In the latch of a drone's folding arm, an aluminium cam of 13 mm radius is pressed into a hollow in an aluminium lug with 5 kN, and slides there each time the lever is worked. Something must protect the lug and keep the lever light to move. The hollow has a radius of 20.91 and spans 49 degrees. A slot for the link divides it into two lands, 10.7 and 11 wide, and each land gets its own piece. The cam should run on a radius of 20. Rain and grit reach the place. We need 480 a year.

Each land carries 2.5 kN on a narrow line. Bare aluminium on aluminium would gall there, so a hard strip with a slippery face goes between. I choose 304 stainless, 0.91 thick, which fills the space between the two radii, does not rust and bends cold.

The strip is 10.5 wide, a little less than its land, so it cannot stand out into the slot. It spans 36 of the 49 degrees, which keeps its ends below the hollow's lips, where the cam could catch them. It is laser-cut, pressed to the hollow's radius between punch and die, as a blank 12.9 long is too short for bending rolls, and coated on its inner face with 20 µm of PTFE for low friction. The back is masked and roughened, since glue does not hold on PTFE. It has no holes or tabs: it is bonded in, and the cam presses it into its seat.

The part in build123d (millimetres):

```python
"""Saddle liner."""

import math
from build123d import *

SADDLE_R = 20
LINER_T, LINER_W, LINER_ARC = 0.91, 10.5, 36   # two PTFE-coated strips line the saddle


def sin(angle):
    return math.sin(math.radians(angle))


def cos(angle):
    return math.cos(math.radians(angle))


def polar(r, angle, about=(0, 0)):
    return about[0] + r * cos(angle), about[1] + r * sin(angle)


def outline(corners, plane=Plane.XY):
    """A face through corners (u, v) or (u, v, radius)."""
    if sum(a[0] * b[1] - a[1] * b[0] for a, b in zip(corners, [*corners[1:], corners[0]])) < 0:
        corners = corners[::-1]
    with BuildSketch() as sketch:
        Polygon(*[c[:2] for c in corners], align=None)
        for c in corners:
            if len(c) > 2 and c[2]:
                fillet(sketch.vertices().sort_by_distance((c[0], c[1], 0))[0], c[2])
    return plane * sketch.sketch


with BuildPart() as liner:
    with BuildSketch():
        Circle(SADDLE_R + LINER_T)
        Circle(SADDLE_R, mode=Mode.SUBTRACT)
        add(outline([(0, 0), polar(40, -LINER_ARC / 2), polar(40, LINER_ARC / 2)]), mode=Mode.INTERSECT)
    extrude(amount=LINER_W)

result = liner.part
```
